A strain wave reducer and its motor meet at this plate, which must centre one on the other, hold the fixed bearing of the motor shaft and keep the reducer's grease away from the motor. Its datum is the face against the reducer, which has a 55 mm recess; the wave generator turns from 3 mm ahead. Going back, a 20 x 26 x 3 shaft seal lies from 2.5 mm ahead to 0.5 mm behind, the 17 x 26 x 5 bearing from 1.7 to 6.7 mm behind, the motor case's face with its 60 mm bore at 4 mm, the windings at 6.5 mm and the 35 mm rotor at 9 mm. Eight M3 screws and a 3 mm dowel on a 74 mm circle pass through, inside an 82 mm housing. Thrust reaches about 110 N either way, and 900 plates are needed a year.

The wave generator runs true only if the bearing's bore and the reducer's pilot agree. Both can be cut from the front in one chucking, so the plate is turned from 6061 bar, then faced behind and drilled.

The front pilot is 54.99 mm across and 2.5 mm high, with 0.01 mm of play in the recess. Behind, a 59.96 mm spigot 2 mm long centres the motor case and stops 0.5 mm short of the windings. The rim is 4 mm thick and 81.8 mm across. It stays loose in the housing, so it cannot pull the pilots off centre.

The bore of 25.99 mm grips the bearing. A 24 mm lip behind and a snap ring in a 1.1 mm groove in front take thrust both ways: 110 N over the lip's 1.3 mm root is about 1 MPa. A 31 mm hub gives that lip its depth and ends 1 mm before the rotor. The seal sits in the same bore, in front of the ring.

The part in CadQuery (millimetres):

```python
"""Large bearing plate. It holds the fixed bearing between a lip and a snap ring, and the seal in front of them.

The face against the reducer lies at z = 18.5, and Z points ahead, into the reducer."""

import cadquery as cq

CLEAR = {2.5: 2.9, 3: 3.4, 4: 4.5, 5: 5.5, 6: 6.6, 8: 9}
FIT, LEAD = 0.04, 0.5  # play of a pilot, taken off the shaft; lead-in chamfer
CLOSE_FIT, FREE_FIT = 0.01, 0.2  # play of the pilots that centre the wave generator, and of rims that must not centre
WALL = 4
GEAR_SCREW = 3
DOWEL = 3
RACE = 9
FLANGE_NECK = 5.5
PLATE, PLATE_PILOT, PLATE_SPIGOT, PLATE_HUB = 4, 2.5, 2, 31  # bearing plate, its pilots in reducer and motor case, its hub's diameter
CASE_FLANGE = 4
SHAFT_SEAL = (20, 26, 3)  # lip seal on the wave generator's hub
CLIP = 1
CLIP_GROOVE = 1.1
BORE_CLIP = (23.3, 26.8)
BEARING_D = 26
BEARING_W = 5
BEARING_SEAT = BEARING_D - 0.008


class Size:
    """A joint module. Z is its axis, toward the output; X is its branch; the origin is where the two cross."""

    def __init__(self, r, front, screws, cup, gear_pitch, stator):
        self.r = r  # outside radius
        self.front = front  # to the next link's face
        self.screws = screws  # in each ring
        self.cup = cup  # length of the flexspline
        self.gear_pitch = gear_pitch
        self.stator = stator

    bore = property(lambda s: 2 * (s.r - WALL))
    gear_circle = property(lambda s: s.bore - 8)
    output = property(lambda s: s.front - FLANGE_NECK)
    cam = property(lambda s: s.output - RACE - s.cup)
    gear = property(lambda s: s.cam - PLATE_PILOT - 0.5)
    gear_pilot = property(lambda s: s.gear_pitch + 4)
    ledge = property(lambda s: s.gear - PLATE - CASE_FLANGE)
    shaft_seal = property(lambda s: s.gear + PLATE_PILOT - SHAFT_SEAL[2])
    front_bearing = property(lambda s: s.shaft_seal - 0.2 - CLIP - BEARING_W)


LARGE = Size(r=45, front=60, screws=8, cup=24, gear_pitch=51, stator=60)


def plate_profile(s):
    """The reducer's side from the pilot to the rim, the motor's side from the hub to the rim, and the bore."""
    rim, pilot, spigot = (s.bore - FREE_FIT) / 2, (s.gear_pilot - CLOSE_FIT) / 2, (s.stator - FIT) / 2
    top, back, hub = s.gear + PLATE_PILOT, s.gear - PLATE, s.ledge
    front = [(pilot - LEAD, top), (pilot, top - LEAD), (pilot, s.gear), (rim, s.gear)]
    rear = [(PLATE_HUB / 2, hub), (PLATE_HUB / 2, back - PLATE_SPIGOT), (spigot - 0.3, back - PLATE_SPIGOT), (spigot, back - PLATE_SPIGOT + 0.3), (spigot, back), (rim - LEAD, back), (rim, back + LEAD)]
    inside = [(BEARING_D / 2 + LEAD, top), (BEARING_SEAT / 2, top - LEAD), (BEARING_SEAT / 2, s.front_bearing), (BEARING_D / 2 - 1, s.front_bearing), (BEARING_D / 2 - 1, hub)]
    return front, rear, inside


s = LARGE

front, rear, inside = plate_profile(s)
plate = (
    cq.Workplane("XZ")
    .polyline(front + rear[::-1] + inside[::-1])
    .close()
    .revolve(360, (0, 0, 0), (0, 1, 0))
)

clip_groove = (
    cq.Workplane("XY", origin=(0, 0, s.front_bearing + BEARING_W))
    .circle(BORE_CLIP[1] / 2)
    .extrude(CLIP_GROOVE)
)
plate = plate.cut(clip_groove)

# The screws and the dowel that run through reducer, bearing plate and motor case.
stack_holes = (
    cq.Workplane("XY", origin=(0, 0, s.gear))
    .polarArray(s.gear_circle / 2, 180 / s.screws, 360, s.screws)
    .circle(CLEAR[GEAR_SCREW] / 2)
    .extrude(-PLATE)
    .moveTo(-s.gear_circle / 2, 0)
    .circle((DOWEL + 0.1) / 2)
    .extrude(-PLATE)
)
plate = plate.cut(stack_holes)

result = plate
```
